We need 1,000 gears a year that pass the tool's roll drive across the tilt axis of a robot wrist. Levels run outward from the wrist's middle plane. The gear sits on a 16.03 mm shaft that starts at a shoulder at 53.3 mm, with a key 4 mm wide standing 1.5 mm proud. A thrust washer 30 mm across fills 52.3 to 53.3 mm. The mate has 40 teeth of module 1.5, unshifted, 90 mm away, from 52.5 to 60.5 mm. The cover wall is at 62.5 mm and 62.5 mm radius. Behind the gear, a sleeve ending at 52 mm is held by six M4 screws on a 40 mm circle, which go in after the gear is on. Peak torque is 25 N m, in grease.

Access decides this gear's face. The M4 screws behind it go in last, so six 8 mm holes on the same 40 mm circle let their 7 mm heads and the key through once the gear is turned into line.

The mate and the 90 mm distance call for 80 teeth, 123 mm over the tips and 8 mm wide. The tooth load is only 25 / 0.06 = 420 N. The material is 16MnCr5, hobbed, hardened and ground on the flanks.

A recess 31 mm wide and 0.8 mm deep clears the thrust washer, which would otherwise foul the gear's inner face. On the other side a 27 mm hub adds 1.5 mm of seat and stays 0.5 mm off the cover. The 16 mm bore is pressed on with 0.03 mm of interference and grips about 45 N m, with the keyway as a backup.

The model, in FreeCAD:

```python
"""Idler gear."""

import math
import FreeCAD as App
import Part
from FreeCAD import Vector


def polar(radius, angle, z=0):
    return Vector(radius * math.cos(math.radians(angle)), radius * math.sin(math.radians(angle)), z)


def ring(circle, count, first=0, z=0):
    return [polar(circle / 2, first + 360 * k / count, z) for k in range(count)]


LEAD_IN = 0.5
BACKLASH = 0.015
KEYS = {"4x8": (4, 8, 2.5)}  # DIN 6885 A: width and height, length, depth in the shaft
TILT_TEETH = (1.5, 80, 0, 52.5, 60.5)  # module, count, shift, start, end
IDLER_SEAT = 53.3
SLEEVE_CIRCLE = 40
ORIGIN, AXIS = Vector(0, 0, 0), Vector(0, 0, 1)


def tooth_gap(module, count, shift=0):
    """The room between two involute teeth of 20 degrees, lying on +x."""
    pitch, pressure = module * count / 2, math.radians(20)
    base, root, top = pitch * math.cos(pressure), pitch + module * (shift - 1.25), pitch + module * (shift + 1.04)

    def involute(a):
        return math.tan(a) - a

    def half(r):
        return math.degrees((math.pi / 2 - 2 * shift * math.tan(pressure) + BACKLASH / module) / count - involute(pressure) + involute(math.acos(base / r)))

    radii = [root + (top - root) * t ** 1.5 for t in (0, 0.5, 1)]
    right, left = [[polar(r, s * half(r)) for r in radii] for s in (-1, 1)]
    return Part.Wire([
        Part.Arc(*right).toShape(),
        Part.Arc(right[2], Vector(top + 0.3 * module, 0, 0), left[2]).toShape(),
        Part.Arc(*left[::-1]).toShape(),
        Part.LineSegment(left[0], right[0]).toShape(),
    ])


module, count, shift, start, end = TILT_TEETH
tip = module * (count + 2 + 2 * shift) / 2
hub, bore, recess, top = 27 / 2, 16 / 2, 31 / 2, 62
recess_lead = 0.4 * (IDLER_SEAT - start)

# A turned piece along z, with a lead-in on every square outside corner
section = [
    (tip - LEAD_IN, start), (tip, start + LEAD_IN),
    (tip, end - LEAD_IN), (tip - LEAD_IN, end),
    (hub, end),
    (hub, top - LEAD_IN), (hub - LEAD_IN, top),
    (bore + LEAD_IN, top), (bore, top - LEAD_IN),
    (bore, IDLER_SEAT + LEAD_IN), (bore + LEAD_IN, IDLER_SEAT),
    (recess, IDLER_SEAT),
    (recess, start + recess_lead), (recess + recess_lead, start),
]
points = [Vector(r, 0, z) for r, z in section]
profile = Part.Face(Part.makePolygon(points + points[:1]))
# The seam of the turned faces lies in a tooth gap and in the keyway
profile.rotate(ORIGIN, AXIS, 180 / count)
gear = profile.revolve(ORIGIN, AXIS, 360)

# Sleeve holes
holes = [Part.makeCylinder(8 / 2, end - start + 2, at) for at in ring(SLEEVE_CIRCLE, 6, 15, start - 1)]
gear = gear.cut(holes)

# Teeth; a tooth lies on +x
gap = Part.Face(tooth_gap(module, count, shift)).extrude(Vector(0, 0, end - start + 1))
gap.translate(Vector(0, 0, start - 0.5))
gear = gear.cut([gap.rotated(ORIGIN, AXIS, (k + 0.5) * 360 / count) for k in range(count)])

# Keyway
width, length, depth = KEYS["4x8"]
keyway_top = bore - depth + width + 0.3
keyway = Part.makeBox(keyway_top, width, top - start + 2, Vector(0, -width / 2, start - 1))

result = gear.cut(keyway)
Part.show(result)
```
